- This part joins a load cell to the snap hook of a pull cord, at the shoulder of a lifting suit.
- Load cell: its end face is 44 mm wide and 14 mm thick, with an M6 thread in the middle. An M6 stud, 12 mm long, joins the two, half in each.
- Hook: a flat bow with a bar 6 mm wide and 5 mm thick, 24 mm across inside. It must swing freely and come off by hand.
- The pull runs along the stud's axis: 200 N at work, 600 N without damage.
- It hangs on the wearer's upper back, indoors, where it may rub on cloth.
- Yearly need: four.

Two jobs ask for two thicknesses. An M6 thread doesn't fit in a thin plate, while the hook swings further round a thin rim. So the lug has a block as thick as the cell, 14 mm, and a 6 mm plate with the eye.

The block leaves 4 mm of metal on each side of the thread, which is tapped 8 mm deep for the stud's 6 mm.

The eye is 11 mm wide; the hook's bar measures 7.8 mm across its corners. A rim of 13 mm radius leaves 7.5 mm of metal round the hole. At 600 N that is 600 / (2 × 7.5 × 6) = 6.7 MPa, so wear matters more than strength. The sides run at a tangent from the rim to the 40 mm wide block.

It is milled from both sides in 6061-T6, then tumbled and anodised so that no edge cuts the cloth.

The model, in CadQuery:

```python
"""Eye lug. Screwed to the load cell's lower end; the cord's hook hangs in its eye."""

import math
import cadquery as cq

SIDES = (1, -1)  # above and below the plate, along z
PITCH = {2: 0.4, 3: 0.5, 4: 0.7, 5: 0.8, 6: 1}
LUG_L, LUG_BLOCK, LUG_T, LUG_R, LUG_HOLE = 23, 13, 6, 13, 11
CELL_T = 14
CELL_THREAD = 6


def polar(radius, angle):
    return radius * math.cos(math.radians(angle)), radius * math.sin(math.radians(angle))


LUG_W, LUG_TAP, LUG_NECK = 40, 8, LUG_L - LUG_BLOCK


def eye_lug_outline():
    touch = math.degrees(math.atan2(LUG_W / 2, LUG_NECK) + math.acos(LUG_R / math.hypot(LUG_W / 2, LUG_NECK)))
    return (
        cq.Workplane("XY")
        .polyline([polar(LUG_R, -touch), (LUG_NECK, -LUG_W / 2), (LUG_L, -LUG_W / 2), (LUG_L, LUG_W / 2), (LUG_NECK, LUG_W / 2), polar(LUG_R, touch)])
        .threePointArc((-LUG_R, 0), polar(LUG_R, -touch))
        .close()
    )


lug = eye_lug_outline().extrude(CELL_T / 2, both=True)
for way in SIDES:
    lug = lug.cut(
        cq.Workplane("XY", origin=(LUG_NECK - LUG_W, 0, way * (LUG_T + CELL_T) / 2))
        .box(LUG_W, 2 * LUG_W, CELL_T, centered=(False, True, True))
    )
lug = lug.faces(">Z").workplane(origin=(0, 0, 0)).hole(LUG_HOLE)
lug = lug.faces(">X").workplane(origin=(LUG_L, 0, 0)).hole(CELL_THREAD, LUG_TAP + 2 * PITCH[CELL_THREAD])

result = lug
```
